- Takes current from the plus nib of an AAA cell in a toy's battery box and passes it to a soldered wire. Up to 1 A.
- Datum: the pad behind the contact; distances run toward the cell.
- A spring at the cell's other end presses it here with about 4 N.
- Two ribs, 7.7 mm apart, end 1.6 mm from the datum. A reversed cell's flat end rests on them and must not touch the contact. A correct cell's nib stands at least 0.8 mm out.
- Between pad and ribs is a slot of 0.45 mm, open at the top. Along the row of cells, 10.7 mm is free.
- The cell's axis is 5.2 mm above the box floor. The floor is 1.5 mm thick, with a slit of 2.7 × 1.0 mm below the axis. The wire joins underneath.
- 200,000 a year; damp hands, indoors.

A correct nib reaches to 1.6 − 0.8 = 0.8 mm from the datum, while a flat end stops at 1.6. The contact face therefore belongs midway, at 1.2 mm.

A 0.4 mm plate fits the slot, and a dimple 0.8 mm high makes up the rest. That leaves about 0.4 mm either way. The dimple is 5 mm across at its foot, so it passes between the ribs.

I stamp the part from mild steel in a progressive die and plate it with nickel against corrosion. The plate is 10 × 10.4 mm with 1 mm corners, and stands on the box floor with its dimple on the cell's axis. A tag 2.4 mm wide drops through the slit and is bent over below. The bend keeps the plate from lifting out, and its 3 mm end is the place to solder the wire.

CAD program (CadQuery, mm):

```python
"""Plus terminal."""

import math
import cadquery as cq

THIN = 1.5
PLATE_T = 0.4
PLATE_L = 10
PLATE_W = 10.4
DIMPLE_D = 4.8
DIMPLE_H = 0.8
TAG_W = 2.4
TAG_L = 3


def dimple(x, z=0):
    r = (DIMPLE_D + z / 2) / 2
    top = r - DIMPLE_H * math.tan(math.radians(60))
    return cq.Workplane(obj=cq.Solid.makeCone(r, top, DIMPLE_H, pnt=cq.Vector(x, 0, z)))


dimple_at = 0

drop = PLATE_W / 2 + THIN + PLATE_T
plate = (
    cq.Workplane("XY")
    .rect(PLATE_L, PLATE_W)
    .extrude(PLATE_T)
    .edges("|Z")
    .fillet(1)
)

tag = (
    cq.Workplane("YZ", origin=(-TAG_W / 2, 0, 0))
    .polyline([
        (-PLATE_W / 2, 0),
        (-PLATE_W / 2, PLATE_T),
        (-drop - PLATE_T / 2, PLATE_T),
        (-drop - PLATE_T / 2, PLATE_T / 2 - TAG_L),
        (-drop + PLATE_T / 2, PLATE_T / 2 - TAG_L),
        (-drop + PLATE_T / 2, 0),
    ])
    .close()
    .extrude(TAG_W)
)
tag = tag.edges("|X and <Y and >Z").fillet(1.5 * PLATE_T)
tag = tag.edges(cq.selectors.NearestToPointSelector((0, -drop + PLATE_T / 2, 0))).fillet(PLATE_T / 2)

result = (
    plate
    .union(tag)
    .union(dimple(dimple_at, PLATE_T))
    .cut(dimple(dimple_at))
)
```
